- Finger wheel in the middle of a drawing compass's cross shaft. One turn changes the radius by 7.2 mm; users must be able to trim by 0.25 mm.
- Shaft: knurled seat 3.28 mm across and 1.6 mm long, ending at a collar 4.0 mm across and 0.5 mm thick.
- With the compass closed, the legs leave 2.6 mm between them for wheel and collar together.
- The rim also runs in a slot through the plastic head, about 2.27 mm wide at its inner faces, and so keeps the handle central.
- Room: the slot's closed end comes within 7.66 mm of the shaft's axis, starting 3.15 mm either side of the mid-plane. The head is 13.4 mm thick, and fingers must reach the rim in front and behind.
- Load: 10 N from a finger, in any direction.
- 200,000 a year.

Both neighbours squeeze the width: 2 mm runs freely in the 2.27 mm slot and leaves 0.3 mm to each closed leg.

The slot's end allows a radius of √(7.66² + 3.15²) = 8.3 mm. I take 16.2 mm across, which stands 1.4 mm out of the head at front and back. A straight knurl of 73 grooves gives 0.1 mm of radius per groove.

I turn it from brass bar, knurl it and nickel plate it. Brass cuts fast and lets the shaft's hard knurl bite.

The bore is 3.2 mm, a 0.08 mm press on the seat. A counterbore 4.1 mm across and 0.4 mm deep swallows most of the collar, so only 0.1 mm stands out.

That leaves 1.6 mm of bore to keep the wheel square, which is short for a sideways push on the rim. A hub would help, but the closed legs leave no room for one.

The part in FreeCAD (millimetres):

```python
"""Wheel."""

from math import pi

import FreeCAD as App
import Part
from FreeCAD import Vector

PLAY = 0.1
WHEEL_D, WHEEL_W, KNURL_PITCH, KNURL_DEPTH, RIM_CHAMFER = 16.2, 2, 0.7, 0.2, 0.3
WHEEL_BORE = 3.2
STOP_D = 4
STOP_SUNK = 0.4


def knurl(d, length):
    """The grooves of a straight knurl."""
    r = d / 2
    outline = Part.makePolygon(
        [
            Vector(r + KNURL_DEPTH, 0, -length),
            Vector(r, KNURL_DEPTH, -length),
            Vector(r - KNURL_DEPTH, 0, -length),
            Vector(r, -KNURL_DEPTH, -length),
            Vector(r + KNURL_DEPTH, 0, -length),
        ]
    )
    groove = Part.Face(outline).extrude(Vector(0, 0, 2 * length))
    count = round(pi * d / KNURL_PITCH)
    return Part.makeCompound(
        [groove.rotated(Vector(0, 0, 0), Vector(0, 0, 1), i * 360 / count) for i in range(count)]
    )


wheel = Part.makeCylinder(WHEEL_D / 2, WHEEL_W, Vector(0, 0, -WHEEL_W / 2))
rims = [e for e in wheel.Edges if isinstance(e.Curve, Part.Circle)]
wheel = wheel.makeChamfer(RIM_CHAMFER, rims)

bore = Part.makeCylinder(WHEEL_BORE / 2, 2 * WHEEL_W, Vector(0, 0, -WHEEL_W))
# the spindle's collar lies in the counterbore
counterbore = Part.makeCylinder(
    (STOP_D + PLAY) / 2, WHEEL_W, Vector(0, 0, WHEEL_W / 2 - STOP_SUNK)
)
wheel = wheel.cut(bore).cut(counterbore)
wheel = wheel.cut(knurl(WHEEL_D, WHEEL_W))

result = wheel
Part.show(result)
```
